This is the left wall of a biosafety cabinet's gas-tight liner (400 a year), and it passes up to 140 kg to the stand. Forward from the cabinet's back and up from its underside, it closes a trough whose 46 mm lip starts 756 mm forward and a roof at 1,490 mm; it holds a 14 mm bearing at 448 / 1,511 mm for a window axle pressing with 157 N, a 12 mm cable tube at 70 / 708 and an 88 x 118 mm hinged socket cover at 367 / 405, opened by a finger at its front edge. A 108 x 124 mm box, welded on outside round the cover's opening and centred at 373 / 405, keeps the opening tight. Outside the wall, a 50 mm thick counterweight and wiring run in a hollow closed by a side panel 72 mm from the wall's inner face; M8 bolts to the stand lie 48 mm from that face, 120 and 650 mm forward, and one of the window's two tracks and a corner post mount on a front leaning back 10°. Three 4 mm pins at the back hold the side panel, an M4 nut at the top holds the front panel, and two 10 mm grommets at the front pass cables.

The wall must be tight inside and carry parts outside, so I fold its edges outward and leave the work side plain. One 1.5 mm sheet of 304 is laser cut and bent, welded into the liner and passivated.

The flanges at back, top and bottom reach 70 mm from the inner face, and the front one 69. They frame a hollow deep enough for the 50 mm weight and stiffen the wall. The bottom flange lies on the stand and has 9 mm holes for its bolts. The front flange leans 10° and takes the track and the corner post. A small tab on it reaches the side panel for a screw.

Below the front flange a toe runs forward, 1 mm past the trough's lip, to close the trough's end and leave an edge to weld on.

The wall rises 70 mm above the roof, where a 32 mm hole lets wiring into the hollow without piercing the tight space. The socket opening leaves 1.2 mm round its cover, with a 26 mm high notch for the finger.

CAD program (FreeCAD, mm):

```python
"""Left liner side. A side wall; its outward flanges frame the hollow for weight and wiring.

x runs right from the cabinet's middle, y rearward from its back (so places forward are negative), z up from its underside.
On the leaning front, n goes inward and s up the slope. The wall is drawn on the right and mirrored to the left at the end.
"""

import FreeCAD as App
import Part
from FreeCAD import Vector
from math import cos, radians, sin

RIGHT, REAR, UP = Vector(1, 0, 0), Vector(0, 1, 0), Vector(0, 0, 1)
FORE = Vector(0, -1, 0)
POST_X = 664
WIDTH, HEIGHT, INSIDE, FRONT_Y, SLOPE = 1379, 1561, 1232, -735, 10
T, SKIN = 1.5, 1.2  # 16 gauge stainless, 18 gauge coated steel; bends have one thickness of radius
WALL, EDGE, TOP = INSIDE / 2, WIDTH / 2 - SKIN, HEIGHT - SKIN
OUTER, INSET = WALL + T, 2 * T
FLANGE = 70  # the hollow behind each side panel
LIP_N = -22
TOE_S = 56
FLANGE_S = (60, 1470)
BAFFLE_Y = -130
DOOR_Y, DOOR_Z, DOOR, DOOR_GAP = -367, 405, (88, 118), 1.2
UV_Z = 708
CONDUIT, CONDUIT_LEG, CONDUIT_R = (12, 1), 24, 36
PANE = (1266, 800)
PANE_N = -14
SHUT_S = 63
OPEN_S = 641
TRACK_END = 21
CAP_S = SHUT_S - TRACK_END
TRACK_LENGTH = OPEN_S + PANE[1] + TRACK_END - CAP_S
PAD = 5
HANGER_T = 6
PULLEY_R = 42.5
AXLE_D = 12
AXLE_S = 1538
CABLE_N = PANE_N - PAD - HANGER_T / 2
PIN_D = 4
LEAD_S, LEAD_X = 520, 668  # leads leave the posts here
DRESS_LAP = -423
LAMP_WAY_S = 920
WAY_Y = -65
WAY_Z = 1525
GROMMET_D = 32
BUSH_D = 10
SIN, COS = sin(radians(SLOPE)), cos(radians(SLOPE))


def lean(n, s):
    """The cabinet's y and z of a place on the leaning front."""
    return FRONT_Y + s * SIN + n * COS, s * COS - n * SIN


def front(z, n):
    """Where a plane n behind the front reaches the height z."""
    return lean(n, (z + n * SIN) / COS)


LEAN = App.Placement(Vector(0, FRONT_Y, 0), App.Rotation(RIGHT, -SLOPE))
AXLE_N = CABLE_N + PULLEY_R
AXLE_Y, AXLE_Z = lean(AXLE_N, AXLE_S)
CONDUIT_Y = BAFFLE_Y + CONDUIT_LEG + CONDUIT_R
BASE_BOLTS = [Vector(POST_X, y, T) for y in (-650, -120)]
PANEL_PINS = [Vector(677, -T, z) for z in (150, 780, 1410)]  # the side panels hook on at the back
DRESS_SCREWS = [Vector(672, DRESS_LAP - 15, TOP)]

# these places are in the frame of the leaning front
SIDE_SCREWS = [Vector(EDGE, -13, 1410)]
TRACK_SCREWS = [Vector(649, 0, CAP_S + TRACK_LENGTH / 2 + k * 210) for k in (-3, -1, 1, 3)]
POST_SCREWS = [Vector(LEAD_X, T, s) for s in (120, 430, 740)]
LEAD_WAYS = [Vector(LEAD_X, T, s) for s in (LEAD_S, LAMP_WAY_S)]


def holes(places, d, way, depth=5):
    """Cutters that reach the depth both ways from each place."""
    return [Part.makeCylinder(d / 2, 2 * depth, p - way * depth, way) for p in places]


def window(y, z, width, height, radius=3):
    """A cutter for a rounded rectangle in the wall, about its middle."""
    box = Part.makeBox(T + 2, width, height, Vector(WALL - 1, y - width / 2, z - height / 2))
    return box.makeFillet(radius, [e for e in box.Edges if e.BoundBox.XLength > 1])


def flange(a, b, up, height):
    """A flange bent toward up from the edge a to b of a sheet's underside; seen from up, the sheet lies to its left."""
    out = (b - a).cross(up).normalize()

    def at(u, v):
        return b + out * u + up * v

    r, k = 2 * T, sin(radians(45))
    section = Part.Wire([
        Part.makeLine(at(-1, 0), at(0, 0)),
        Part.Arc(at(0, 0), at(r * k, r - r * k), at(r, r)).toShape(),
        Part.makeLine(at(r, r), at(r, height)),
        Part.makeLine(at(r, height), at(T, height)),
        Part.makeLine(at(T, height), at(T, r)),
        Part.Arc(at(T, r), at(T * k, r - T * k), at(0, T)).toShape(),
        Part.makeLine(at(0, T), at(-1, T)),
        Part.makeLine(at(-1, T), at(-1, 0)),
    ])
    return Part.Face(section).extrude(a - b)


rear, top, reach = -INSET, TOP - INSET, EDGE - WALL - INSET
toe = (front(INSET, LIP_N - 1), lean(LIP_N - 1, TOE_S), lean(INSET, TOE_S))
folds = [((rear, INSET + 2), (rear, top - 2), FLANGE),
         ((rear - 2, top), (front(top, INSET)[0] + 2, top), FLANGE),
         (lean(INSET, FLANGE_S[1]), lean(INSET, FLANGE_S[0]), reach),
         ((FRONT_Y + 10, INSET), (rear - 2, INSET), FLANGE)]

outline = [(rear, INSET), (rear, top), front(top, INSET), *toe[::-1], (rear, INSET)]
sheet = Part.Face(Part.makePolygon([Vector(WALL, y, z) for y, z in outline])).extrude(Vector(T, 0, 0))

flanges = [flange(Vector(WALL, *a), Vector(WALL, *b), RIGHT, height) for a, b, height in folds]
tab = flange(Vector(WALL + reach, T, 1370), Vector(WALL + reach, T, 1450), FORE, 24)  # tab for the side panel
flanges.append(tab.transformed(LEAN.toMatrix()))

cutters = [window(DOOR_Y, DOOR_Z, DOOR[0] + 2 * DOOR_GAP, DOOR[1] + 2 * DOOR_GAP, 4),
           window(DOOR_Y - DOOR[0] / 2, DOOR_Z, 26, 26)]
cutters += holes(BASE_BOLTS, 9, UP)
cutters += holes(PANEL_PINS, PIN_D, REAR)
cutters += holes(DRESS_SCREWS, 5.4, UP)
cutters += holes([Vector(WALL, CONDUIT_Y, UV_Z)], CONDUIT[0] + 0.2, RIGHT)
cutters += holes([Vector(WALL, AXLE_Y, AXLE_Z)], AXLE_D + 2, RIGHT)
cutters += holes([Vector(OUTER, WAY_Y, WAY_Z)], GROMMET_D, RIGHT)

leaning = holes(SIDE_SCREWS, 3.3, RIGHT)
leaning += holes(TRACK_SCREWS, 3.3, REAR)
leaning += holes(POST_SCREWS, 4.5, REAR)
leaning += holes(LEAD_WAYS, BUSH_D, REAR)
cutters += [c.transformed(LEAN.toMatrix()) for c in leaning]

wall = sheet.multiFuse(flanges).removeSplitter().cut(cutters).removeSplitter()

result = wall.mirror(Vector(0, 0, 0), RIGHT)
Part.show(result)
```
